Inside each wheel hub of a port vehicle, three of these gears share the drive between a central pinion and a fixed outer ring. The pinion has 18 teeth of module 3 with a 20° pressure angle and is 60 mm wide; the ring has 90 teeth.

The gear's centre lies 81 mm from the wheel's axis. It turns on a needle bearing without inner ring, 58 by 72 by 40 mm, which is to be held firmly in the gear. A pin's head on one side and a bronze washer on the other keep it in place, 60.6 mm apart.

At peak the pinion gets 1,625 Nm. Both flanks see load, as the vehicle drives either way. It runs in oil. Quantity is 480 a year.

Peak torque gives each gear 1,625 / 0.027 / 3 = 20 kN at the pinion and the same again at the ring. Each tooth is bent one way and then the other in every turn, which calls for a hard skin on a tough core. I use 16MnCr5, turned, hobbed and case-hardened.

Centres 81 mm apart make it 36 teeth of module 3. I use the pinion's full 60 mm of width, so 20 kN / (60 × 3) is 111 MPa. A form factor of about 2.5 brings the root to some 280 MPa at peak.

The bore is 71.95 mm, 0.05 under the bearing's outside, to grip it. It is ground after hardening, since heat treatment moves it. Between bore and tooth roots there remain 14 mm of rim, nearly five modules. Width 60 leaves 0.6 mm of end float. The teeth are 0.1 mm thin for backlash. The sides are plain, so it fits either way round.

CAD program (CadQuery, mm):

```python
"""Planet, drawn about its own axis, not the wheel's. z runs outward from the axis that the wheel steers about, so the gear lies from 488 to 548."""

import math
import cadquery as cq

GEAR_M = 3
PLANET = 36
BACKLASH = 0.2
GEAR_AT = 488
GEAR_W = 60
NEEDLE_SEAT = 71.95


def teeth(n, thin=BACKLASH / 2, addendum=1.0, dedendum=1.25):
    """Outline of an involute gear with a tooth on +x."""
    pitch, involute = GEAR_M * n / 2, lambda a: math.tan(a) - a
    base, tip, root = pitch * math.cos(math.radians(20)), pitch + addendum * GEAR_M, pitch - dedendum * GEAR_M

    def half(r):
        return (math.pi * GEAR_M / 2 - thin) / (2 * pitch) + involute(math.radians(20)) - involute(math.acos(base / r))

    def at(r, a, k=0):
        return (r * math.cos(a + 2 * math.pi * k / n), r * math.sin(a + 2 * math.pi * k / n))

    mid = (base + tip) / 2
    outline = cq.Workplane("XY", origin=(0, 0, GEAR_AT)).moveTo(*at(root, -half(base)))
    for k in range(n):
        outline = (
            outline.lineTo(*at(base, -half(base), k))
            .threePointArc(at(mid, -half(mid), k), at(tip, -half(tip), k))
            .threePointArc(at(tip, 0, k), at(tip, half(tip), k))
            .threePointArc(at(mid, half(mid), k), at(base, half(base), k))
            .lineTo(*at(root, half(base), k))
            .threePointArc(at(root, math.pi / n, k), at(root, 2 * math.pi / n - half(base), k))
        )
    return outline.close()


result = (
    teeth(PLANET)
    .extrude(GEAR_W)
    .faces(">Z")
    .workplane(origin=(0, 0, 0))
    .hole(NEEDLE_SEAT)
)
```
